- Covers the sloping face of a curing unit's front panel, names the controls and hides the fixings pressed into the steel.
- Datum: the foot of the flat slope, on the midline. Below it the panel curves away.
- Slope: 98 mm long, 240 mm wide at the foot and 226 mm at the top, where the corners have a 30 mm radius.
- Display: glass 47 x 72 mm, flush with the steel, centred 40 mm up, in a slot with 0.3 mm of play. Its picture lies within 45 x 70 mm.
- Resin and cleaning fluid must not run in round the glass.
- Fingers press and wipe it daily.

Sealing the slot decides the window. At 45 x 70 mm it shows the whole picture and laps the glass by 1 mm on every side, so the film bridges the 0.3 mm slot.

The label is PET film, 0.5 mm thick with its adhesive side on the steel and cut to outline. PET stands up to wiping.

It stops 0.5 mm short of the slope's side and top edges, so a wiping cloth doesn't catch it. The corners have a 30 mm radius, as sharp ones lift first. The lower edge dips in a shallow V to the slope's foot and no further, because stiff film would peel off the curve below.

Under the window's lower corners only 4 mm of film is left. That is the spot to press down with care and to watch for lifting. The glass and the slot take 1.3 mm of it, so 2.7 mm sticks to the steel, and a label laid 0.5 mm too high keeps 2.2 mm. This is why the V is so flat, with `LABEL_RISE` at 5 mm. With a rise of 15 mm just 0.8 mm would stick, and 0.3 mm on a label laid too high, which is too little to keep fluid out under daily wiping.

The model, in CadQuery:

```python
"""Label."""

from math import cos, radians, sin, tan
import cadquery as cq

WIDTH = 270
LEAN = 4.5
SKIRT_H, SKIRT_LEAN = 19, 2
KNEE_Z, KNEE_R, TILT, HEAD = 188, 30, 30, 98  # the head leans back above the knee
SCREEN_W, SCREEN_H, SCREEN_UP = 45, 70, 40
LABEL_T, LABEL_RISE, LABEL_R = 0.5, 5, 30  # a flat V leaves film to stick under the window's corners


def slope(angle):
    return tan(radians(angle))


def wall_half(z):
    return WIDTH / 2 - SKIRT_H * slope(SKIRT_LEAN) - (z - SKIRT_H) * slope(LEAN)


FACE = cq.Plane(
    origin=(0, KNEE_R * (1 - cos(radians(TILT))), KNEE_Z + KNEE_R * sin(radians(TILT))),
    xDir=(1, 0, 0),
    normal=(0, -1, slope(TILT)),
)

top, margin = HEAD - 0.5, 0.5
high, low = (wall_half(FACE.toWorldCoords((0, up, 0)).z) - margin for up in (top, LABEL_RISE))

screen = (
    cq.Workplane("XY")
    .center(0, SCREEN_UP)
    .rect(SCREEN_W, SCREEN_H)
    .extrude(LABEL_T)
    .edges("|Z")
    .fillet(0.5)
)

label = (
    cq.Workplane("XY")
    .polyline([(0, 0), (low, LABEL_RISE), (high, top), (-high, top), (-low, LABEL_RISE)])
    .close()
    .extrude(LABEL_T)
    .edges("|Z")
    .edges("not <Y")  # the V's point is too blunt to need rounding
    .fillet(LABEL_R)
    .cut(screen)
)

result = label
```
